The pilot's camera hangs between two upright plates in the nose of a quadcopter; this is one of them. Datum: x forward from the machine's centre, height from the deck's top, in mm.

- The deck is 2 mm thick. Its slots are centred at x = 61 and 76, with a straight part 6 mm long and a width of 2.3 mm.
- The top plate's underside is at height 25 and holds the cage down.
- The camera tilts about (75, 12), from level to 45° up, on an M2 screw each side. Its lens is 12 mm across and ends 14 mm ahead of that axis.
- Nothing may enter a 120 × 90° picture. With the camera level, a flat obstacle should meet the plate before the lens.
- A tie 2 mm wide and 0.9 mm high crosses the deck at x = 52.5.
- A post leaves 2.7 mm for the plate's thickness.
- 1,000 a year.

The plate only has to hold a light camera and take nose hits, so 2 mm phenolic laminate is enough. It fits the 2.3 mm slots with 0.15 mm a side, and one flat routing serves both sides of the cage.

It is 25 mm high, so the top plate traps it. Two tabs, 6 mm long and 1.8 mm deep, stand in the slots and end short of the deck's underside.

A 2.2 mm hole at (75, 12) takes the camera's screw. Tightened, the screw holds the tilt by friction.

The nose reaches x = 89.7 at height 15, which is 0.7 mm past the level lens. Below and above that it falls back, out of the picture. Tilted near 23°, the lens rim does stand about 0.5 mm ahead of it.

The rear heel is cut away at a slant over the tie. A 10.5 × 3.6 mm slot lies behind the camera.

CAD program (CadQuery, mm):

```python
"""Side plate. Lies flat: x as in the frame, y up from the deck."""

import math
import cadquery as cq

PLATE_T = 2
SIDE_T = 2
TALL_STANDOFF = 25
M2_CLEAR = 2.2
WINDOW_R = 0.8
PIVOT = (75, 12)  # sets the lens just inside the side plates' noses, with 160 degrees of clear view
SIDE_OUTLINE = [(56, 0, 0), (52, 4, 1), (52, TALL_STANDOFF, 1), (80, TALL_STANDOFF, 9), (88, 20, 9), (90, 14.5, 1), (81, 10.5, 2), (80, 5, 4), (82.5, 0, 0)]  # the heel is cut back over the receiver's tie
TAB_X = (61, 76)
TAB_L = 6
SIDE_SLOT, SIDE_SLOT_AT = (10.5, 3.6), (59.5, 13.5)


def outline(corners):
    """A closed wire through (x, y, radius) corners, each rounded to its own radius."""
    points, ends = [cq.Vector(x, y) for x, y, _ in corners], []
    for k, (p, (_, _, r)) in enumerate(zip(points, corners)):
        a, b = (points[k - 1] - p).normalized(), (points[(k + 1) % len(points)] - p).normalized()
        half = math.acos(a.dot(b)) / 2
        ends.append((p + a * (r / math.tan(half)), p + (a + b).normalized() * (r / math.sin(half) - r), p + b * (r / math.tan(half))))
    wire = cq.Workplane("XY").moveTo(ends[-1][2].x, ends[-1][2].y)
    for (start, middle, end), (_, _, r) in zip(ends, corners):
        wire = wire.lineTo(start.x, start.y)
        if r:
            wire = wire.threePointArc((middle.x, middle.y), (end.x, end.y))
    return wire.close()


tabs = []
for x in reversed(TAB_X):
    a, b = x + TAB_L / 2, x - TAB_L / 2
    tabs += [(a, 0, WINDOW_R), (a, -PLATE_T + 0.2, 0.4), (b, -PLATE_T + 0.2, 0.4), (b, 0, WINDOW_R)]

slot = (
    cq.Workplane("XY")
    .center(*SIDE_SLOT_AT)
    .rect(*SIDE_SLOT)
    .extrude(SIDE_T)
    .edges("|Z")
    .fillet(1)
)
plate = (
    outline(SIDE_OUTLINE + tabs)
    .extrude(SIDE_T)
    .cut(slot)
    .faces(">Z")
    .workplane(origin=(0, 0, 0))
    .pushPoints([PIVOT])
    .hole(M2_CLEAR)
)

result = plate
```
